A small camera drone has a hollow pod on each side of its nose. This part closes the front of the left pod and carries two pieces of dummy-eye trim.

- Datum: the body's seam where it crosses the pod's flat end; x outward, z up, depth forward.
- Pod outline, corners (x, z) in mm: (-11.3, 7.8), (2.9, 10.8), (10.6, 8.6), (11.2, 0), (10.6, -4.8), (1.4, -5.0), (-11.3, -3.0), (-11.8, 0), rounded. The pod's wall is 1.05 mm of ABS.
- Above the seam the pod belongs to the upper shell, below it to another. The part must lift off with the upper shell.
- A round lens, 9.4 mm across, is centred at x 4.5, z 2.7, depth 4.1, facing 14° outward.
- A pane, 6.2 wide and up to 7.5 high, is centred at x -6.4, z 2.7, depth 4.6, facing 14° inward.
- Lens and pane are bevelled behind: their rims narrow by 0.13 mm a side over the last 0.4 mm.
- Outdoor use, light knocks, as few grams as possible.
- 100,000 a year.

The two trim pieces face 14° either way, so the front becomes two flat facets that meet in an upright ridge, 5.7 mm ahead of the pod's end. Each facet has a seat 0.4 mm deep with sloping walls, which centre lens and pane while their glue sets. The plastic is 1.4 mm thick under the facets and so still 1.0 under the seats.

From the pod's outline the sides lean inward toward the front. Behind, a spigot goes 1.2 mm into the pod, about 0.2 mm clear of its wall at the mouth, and tapers by 8° so that it finds its way in. I glue it to the upper shell only; the lower half just locates, and the bezel comes off with the roof.

It is injection moulded in ABS, which bonds well to a shell of the same plastic. The back is hollow, and nothing is undercut, so the mould pulls straight.

CAD program (FreeCAD, mm):

```python
"""Left pod bezel. x points outward, y up and z forward; z = 0 on the pod's end, and the seam is at y = 65."""

import math
import FreeCAD as App
import Part
from FreeCAD import Vector

WALL = 1.05  # of the pod
THIN = 1.0  # plastic under the seats
RIB = 1.0
HIGH_SEAM = 65.0
POD_ROW = (-89.2, 10.8, 33.8, (11.3, 72.8), (25.5, 75.8), (33.2, 73.6), (33.2, 60.2), (24.0, 60.0), (11.3, 62.0))
POD_RADII = (4.6, 6, 5, 4.2, 8, 2.6)
POD_MID = 22.6
BEZEL_DEPTH, BEZEL_RIDGE, BEZEL_SLOPE = 5.7, -1.8, 14
EYE_Z, EYE_D, EYE_AT, PANE_AT = 67.7, 9.4, 6.5, -4.7  # lens and pane, along their facets from the ridge
PANE = [(-3.1, -2.5, 1.6), (3.1, -3.6, 1), (3.1, 3.9, 1.4), (-3.1, 2.7, 1.8)]
SEAT = 0.4  # depth of the seats for lenses and panes


def outline(corners, z, inset=0.0):
    """A closed wire at height z through anticlockwise, convex corners (x, y, radius), moved inward by inset."""
    points, count = [Vector(x, y, z) for x, y, _ in corners], len(corners)
    ways = [(points[(k + 1) % count] - points[k]).normalize() for k in range(count)]
    turns = [math.atan2(ways[k - 1].cross(ways[k]).z, ways[k - 1].dot(ways[k])) for k in range(count)]
    inward = [Vector(-w.y, w.x, 0) for w in ways]
    points = [p + (inward[k - 1] + inward[k]) * (inset / (1 + math.cos(turns[k]))) for k, p in enumerate(points)]
    reach = [max(r - inset, 0.3) * math.tan(t / 2) if r else 0 for (_, _, r), t in zip(corners, turns)]
    room = [min(1, 0.97 * (points[(k + 1) % count] - points[k]).Length / (reach[k] + reach[(k + 1) % count])) for k in range(count)]
    reach = [t * min(room[k - 1], room[k]) for k, t in enumerate(reach)]
    edges = []
    for k, p in enumerate(points):
        start, end = p - ways[k - 1] * reach[k], p + ways[k] * reach[k]
        if reach[k]:
            middle = p + (ways[k] - ways[k - 1]).normalize() * (reach[k] * math.tan(turns[k] / 4))
            edges.append(Part.Arc(start, middle, end).toShape())
        following = (k + 1) % count
        edges.append(Part.LineSegment(end, points[following] - ways[k] * reach[following]).toShape())
    return Part.Wire(edges)


def stack(levels):
    """A solid through levels (height, corners, inset)."""
    return Part.makeLoft([outline(corners, z, inset) for z, corners, inset in levels], True, True)


def prism(corners, z0, z1, draft, inset):
    """From z0 to z1, narrowing by the draft."""
    return stack([(z0, corners, inset), (z1, corners, inset + abs(z1 - z0) * math.tan(math.radians(draft)))])


def pod_section(row):
    """A pod's whole section."""
    inner, outer = row[1:3]
    knee, crest, shoulder, chine, keel, tuck = [(*p, r) for p, r in zip(row[3:], POD_RADII)]
    return [(outer, HIGH_SEAM, 0), shoulder, crest, knee, (inner, HIGH_SEAM, 0), tuck, keel, chine]


def on_pod_end(corners):
    return [(x - POD_MID, z, r) for x, z, r in corners]


def bezel_facet(side):
    """The outer (1) or inner (-1) facet of the left bezel, in the frame of the pod's end."""
    return App.Placement(Vector(BEZEL_RIDGE, EYE_Z, BEZEL_DEPTH), App.Rotation(Vector(0, 1, 0), BEZEL_SLOPE * side))


def beyond_facet(side, offset=0.0):
    """All that lies in front of a facet, or of a plane offset from it."""
    box = Part.makeBox(400, 400, 200, Vector(-200, -200, offset))
    return box.transformed(bezel_facet(side).toMatrix())


def make_left_pod_bezel():
    section = on_pod_end(pod_section(POD_ROW))
    form = stack([(0, section, 0), (3, section, 0.8), (6.2, section, 2.2)])
    bezel = form.cut([beyond_facet(s) for s in (1, -1)])
    bezel = bezel.fuse(prism(section, 0.6, -1.2, 8, WALL + 0.15))  # spigot in the pod

    hollow = prism(section, -1.5, 6, 2, WALL + 0.3 + RIB)
    hollow = hollow.cut([beyond_facet(s, -THIN - SEAT) for s in (1, -1)])

    high = SEAT + 0.2
    radius = (EYE_D + 0.2) / 2
    lens = Part.makeCone(radius - high * math.tan(math.radians(17)), radius, high, Vector(EYE_AT, 0, -SEAT))
    lens = lens.transformed(bezel_facet(1).toMatrix())

    pane = prism([(x + PANE_AT, y, r) for x, y, r in PANE], 0.2, -SEAT, 17, -0.1)
    pane = pane.transformed(bezel_facet(-1).toMatrix())

    return bezel.cut(hollow).cut(lens).cut(pane)


result = make_left_pod_bezel()
Part.show(result)
```
